Datum: the camera's vertical axis at the belly plane of a drone's pod; x sideways, y forward, z up.

- Houses the top of a camera turret, up to 1 kg, which hangs from a round roof plate. The plate is 118 across and 2 thick, its underside at z 40, with four 2.9 mm screws at radius 54.5.
- Fits a 124 hole in the formed belly and closes the pod against rain there.
- Eight 2.9 mm screws come in through the pod's flanks at about (±118, 4, 86), (±98, 70, 54), (±87, 74, 38) and (±94, 24, 28).
- The turret's damped plate, 104 across, needs free movement inside.
- Batteries slide out forward above, as far as y 31, and are then lifted straight up: keep clear of x ±90 there, above a slope that rises from z 47 at y -62 to z 54 at y 31.
- Landing shock 3.6 g, so 35 N on the roof.
- 150 a year.

The belly is a thin skin and should not carry a swinging 1 kg camera alone. The well therefore passes the load to the flanks through eight struts of 6.5 mm, each ending in a 9 mm boss for its screw. Struts in eight directions would need a costly mould, so the part is printed in nylon powder.

The cup is 123.6 mm across, which leaves 0.2 mm all round for a sealing glue line. Its wall is 1.8 mm and its bore 120 mm, so the turret's 104 mm plate has 8 mm of room on each side. The lower edge is cut to the pod's own surface.

The roof plate lies in a 2 mm rebate on a 2.5 mm ledge, with four screw bosses below it. The two highest struts bend outward at x ±100, because a straight strut would cross the batteries' way out.

CAD program (build123d, mm):

```python
"""Turret well. The well in the belly, with struts to the screws in the flanks, and a rebate for its roof.

It is drawn in the aircraft's axes: x to the left, y aft, z up from the ground. The brief's datum lies at (0, -268, 172), and its y runs the other way."""

import math
from bisect import bisect
from functools import cache
from itertools import accumulate
from build123d import *

HULL_WALL = 1.5
BOND = 0.1
SEAT = 0.3  # play of a round seat in plywood or sintered nylon
DRAFT = 0.05  # lean of formed walls
BELLY_Z = 172
FRONT_CHINE = (0, 344, 12.3)  # y and z of a point, and the rise in degrees
REAR_CHINE = (341, 344, -9.2)
HULL_ROWS = [  # y, half width, half width of the flat belly, keel, top of the bilge, fullness
    (-494, 8, 0, 230, 236, 2), (-488, 18, 0, 223, 237, 2), (-478, 29, 0, 216, 239, 2), (-453, 50, 0, 202, 244, 2),
    (-415, 75, 0, 189, 252, 2.1), (-368, 97, 0, 180, 262, 2.3), (-311, 113, 10, 174, 272, 2.6),
    (-244, 123, 30, BELLY_Z, 280, 2.9), (-171, 129, 50, BELLY_Z, 288, 3.1), (-100, 132, 62, BELLY_Z, 292, 3.2),
    (0, 133, 64, BELLY_Z, 295, 3.2), (260, 133, 64, BELLY_Z, 295, 3.2), (341, 124, 61, BELLY_Z, 295, 3.1),
    (395, 110, 54, BELLY_Z, 294, 3), (480, 86, 18, 193, 293, 2.7), (570, 61, 0, 227, 292, 2.3), (670, 32, 0, 263, 290, 2)]
NOSE_SCREWS = [(-272, 258), (-338, 226), (-342, 210), (-292, 200)]  # y, z on both flanks
FRONT_NOTCH_Y = 26
BALL_AT = (0, -268, 116)
NECK_Z = 54
NECK_T = 4
WELL_HOLE = 124
WELL_WALL = 1.8
DAMPER_H = 14
WELL_R = WELL_HOLE / 2 - 2 * BOND
PAN_MOTOR = (42, 22, 13, 26)
TURRET_PLATE_T = 2
ROOF_R = 59
ROOF_SCREW_R = 54.5
ROOF_LEDGE = (53, 2.5)


def at(point, z_dir=(0, 0, 1), x_dir=None):
    """A place with that origin and axis."""
    z = Vector(z_dir).normalized()
    x = Vector(x_dir or ((1, 0, 0) if abs(z.X) < 0.9 else (0, 1, 0)))
    return Plane(Vector(point), x - z * x.dot(z), z)


def within(frame, point=(0, 0, 0), z_dir=(0, 0, 1), x_dir=None):
    """The same, given in another frame."""
    return Plane(frame.location * at(point, z_dir, x_dir).location)


def across(v):
    return Vector(-v.X, v.Y, v.Z)


def both(place):
    """Left and right place of a piece that is even in its own x, or has a mirrored twin."""
    return [place, Plane(across(place.origin), -across(place.x_dir), across(place.z_dir))]


def circle_of(diameter, count=4, start=45):
    return [(diameter / 2 * math.cos(a), diameter / 2 * math.sin(a)) for a in (math.radians(start + 360 * k / count) for k in range(count))]


def level_of(y0, z0, angle):
    return lambda y: z0 + (y - y0) * math.tan(math.radians(angle))


def steps(a, b, count):
    return [a + (b - a) * k / count for k in range(count + 1)]


def peg(place, diameter, z0, z1):
    return Solid.make_cylinder(diameter / 2, z1 - z0, place.offset(z0))


def spline(points):
    return Edge.make_spline([Vector(p) for p in points], parameters=list(range(len(points))))


def ring(*runs):
    """A closed wire through runs of points: each run is a spline, and straight lines join them."""
    runs = [[Vector(p) for p in run] for run in runs]
    edges = []
    for run, following in zip(runs, runs[1:] + runs[:1]):
        if len(run) > 1:
            edges.append(spline(run))
        if (run[-1] - following[0]).length > 1e-6:
            edges.append(Edge.make_line(run[-1], following[0]))
    return Wire(edges)


def row_at(rows, y):
    """The row at y, on curves that pass through the given rows and never overshoot them."""
    k = min(max(bisect([r[0] for r in rows], y) - 1, 0), len(rows) - 2)

    def slope(j, i):
        p, q = ((rows[n + 1][i] - rows[n][i]) / (rows[n + 1][0] - rows[n][0]) for n in (max(j - 1, 0), min(j, len(rows) - 2)))
        return 2 * p * q / (p + q) if p * q > 0 else 0

    a, b = rows[k], rows[k + 1]
    h = b[0] - a[0]
    t = (y - a[0]) / h
    return [(1 + 2 * t) * (1 - t) ** 2 * a[i] + t * (1 - t) ** 2 * h * slope(k, i) + t * t * (3 - 2 * t) * b[i] + t * t * (t - 1) * h * slope(k + 1, i) for i in range(1, len(a))]


def pick(points, index):
    k = min(int(index), len(points) - 2)
    return points[k] + (points[k + 1] - points[k]) * (index - k)


def crossing(values, level):
    """Where rising values last pass that level, as an index with its fraction."""
    k = max(i for i in range(len(values) - 1) if values[i] <= level < values[i + 1])
    return k + (level - values[k]) / (values[k + 1] - values[k])


def evenly(points, count):
    run = [0, *accumulate(abs(b - a) for a, b in zip(points, points[1:]))]
    return [pick(points, crossing(run, s)) for s in steps(0, run[-1], count)[:-1]] + [points[-1]]


def quarter(half, high, across_power, up_power, flat=0):
    """A quarter section from its widest line to its middle, as x + i height. Powers of 2 give an ellipse, higher ones a fuller corner."""
    points = [complex(flat + (half - flat) * math.cos(t) ** (2 / across_power), high * math.sin(t) ** (2 / up_power)) for t in steps(0, math.pi / 2, 400)[:-1]]
    return evenly([*points, complex(flat, high), complex(0, high)], 120)


class Fairing:
    """A surface along y, the same left and right, which arches up (way 1) or down (way -1) from a rim."""

    def __init__(self, section, way, rim):
        self.section, self.way, self.rim = cache(section), way, rim

    def half(self, y, depth):
        here, before, behind = (self.section(y + d) for d in (0, -0.25, 0.25))
        ends = [here[0], *here, -here[-2].conjugate()]
        inward = [1j * (b - a) / abs(b - a) for a, b in zip(ends, ends[2:])]
        rates = [2 * ((b - a) * n.conjugate()).real for a, b, n in zip(before, behind, inward)]
        rates[0] = rates[1]
        return [p + n * depth * math.hypot(1, rate) for p, n, rate in zip(here, inward, rates)]

    def arch(self, y, depth=0, level=None, count=16):
        """Points across at y, that deep under the surface, from the level on the left to the level on the right."""
        points = self.half(y, depth)
        start = crossing([p.imag for p in points], self.way * (level or self.rim)(y))
        left = [Vector(p.real, y, self.way * p.imag) for p in evenly([pick(points, start), *points[int(start) + 1:]], count)]
        return left + [across(p) for p in left[-2::-1]]

    def point(self, y, x=None, z=None, depth=0):
        points = self.half(y, depth)
        index = crossing([p.imag for p in points], self.way * z) if x is None else crossing([-p.real for p in points], -max(abs(x), 1e-3))
        p = pick(points, index)
        return Vector(p.real if x is None else x, y, self.way * p.imag)

    def spot(self, y, x=None, z=None):
        """The place on the surface there, its axis pointing out."""
        here = self.point(y, x, z)
        along = self.point(y + 1, x, z) - self.point(y - 1, x, z)
        round_it = self.point(y, z=z + 1) - self.point(y, z=z - 1) if x is None else self.point(y, x + 1) - self.point(y, x - 1)
        normal = along.cross(round_it)
        return at(here, normal if normal.dot(Vector(here.X, 0, 20 * self.way)) > 0 else -normal)

    def solid(self, ys, depth=0, level=None):
        return Solid.make_loft([ring(self.arch(y, depth, level)) for y in ys])

    def shell(self, ys, outer, inner, level=None):
        return Solid.make_loft([ring(self.arch(y, outer, level), self.arch(y, inner, level)[::-1]) for y in ys])

    def wedge(self, ys, half_width, depth):
        """The room round the crown, between two cuts that stand square to the surface and pass x = half_width(y) at that depth."""
        def section(y):
            index = crossing([-p.real for p in self.half(y, depth)], -half_width(y))
            under, over = (pick(self.half(y, depth + reach), index) for reach in (5, -5))
            left = [Vector(p.real, y, self.way * p.imag) for p in (under, over, over + 100j)]
            return ring(*([p] for p in left + [across(p) for p in left[::-1]]))
        return Solid.make_loft([section(y) for y in ys])


front_chine, rear_chine = level_of(*FRONT_CHINE), level_of(*REAR_CHINE)


def chine(y):
    return min(front_chine(y), FRONT_CHINE[1] + 4, max(rear_chine(y), 0) if y > FRONT_NOTCH_Y else 999)


def hull_section(y):
    half, flat, keel, bilge, power = row_at(HULL_ROWS, y)
    flank = [complex(half, -z) for z in steps(chine(y) + 30, bilge, 10)[:-1]]
    points = flank + [p - 1j * bilge for p in quarter(half, bilge - keel, power, power, flat)]
    return [complex(p.real - DRAFT * (chine(y) + p.imag) * p.real / half, p.imag) for p in points]


HULL = Fairing(hull_section, -1, lambda y: chine(y) + 8)
BALL_FRAME = at(BALL_AT)
SUB, KEEP = Mode.SUBTRACT, Mode.INTERSECT


def nose_screws():
    return [p for y, z in NOSE_SCREWS for p in both(HULL.spot(y, z=z))]


PAN_Z = NECK_Z + NECK_T
TURRET_PLATE_Z = PAN_Z + PAN_MOTOR[1]
DAMPER_Z = TURRET_PLATE_Z + TURRET_PLATE_T
WELL_TOP, WELL_ROOF = DAMPER_Z + DAMPER_H, 2
ROOF_SCREWS = circle_of(2 * ROOF_SCREW_R, 4, 0)
STRUT_D, STRUT_ELBOW = 6.5, (100, 222)  # x and z; the highest struts bend round the packs' way out

x, y, z = BALL_AT
top = z + WELL_TOP + WELL_ROOF
with BuildPart() as part:
    add(peg(at((x, y, 0)), 2 * WELL_R, BELLY_Z - 10, top))
    add(HULL.solid(steps(y - 70, y + 70, 7)), mode=KEEP)
    for place in nose_screws():
        boss = place.offset(-HULL_WALL - 8).origin
        out = Vector(boss.X - x, boss.Y - y, 0).normalized()
        root = Vector(x, y, min(boss.Z, top - 6)) + out * (WELL_R - 7)
        elbows = [Vector(math.copysign(STRUT_ELBOW[0], boss.X), boss.Y, STRUT_ELBOW[1])] * (boss.Z > STRUT_ELBOW[1] + 10)
        add([peg(place, 9, -HULL_WALL - 13, -HULL_WALL - 0.25), *(Solid.make_sphere(STRUT_D / 2 + 1).moved(Pos(elbow)) for elbow in elbows)])
        add([peg(at(a, b - a), STRUT_D, 0, (b - a).length) for a, b in zip([root, *elbows], [*elbows, boss])])
    add([peg(place, 2.2, -11, 0) for place in nose_screws()], mode=SUB)
    seat, bosses = BALL_FRAME.offset(WELL_TOP), [within(BALL_FRAME, (*spot, WELL_TOP)) for spot in ROOF_SCREWS]
    add([peg(seat, 2 * (WELL_R - WELL_WALL), -100, -ROOF_LEDGE[1]), peg(seat, 2 * ROOF_LEDGE[0], -100, 0), peg(seat, 2 * ROOF_R + SEAT, 0, 50)], mode=SUB)
    add([solid for boss in bosses for solid in (peg(boss, 7, -8, 0), peg(boss.shift_origin(boss.origin + (boss.origin - seat.origin) * 0.06), 6, -8, 0))])
    add([peg(boss, 2.2, -9, 0) for boss in bosses], mode=SUB)

result = part.part
```
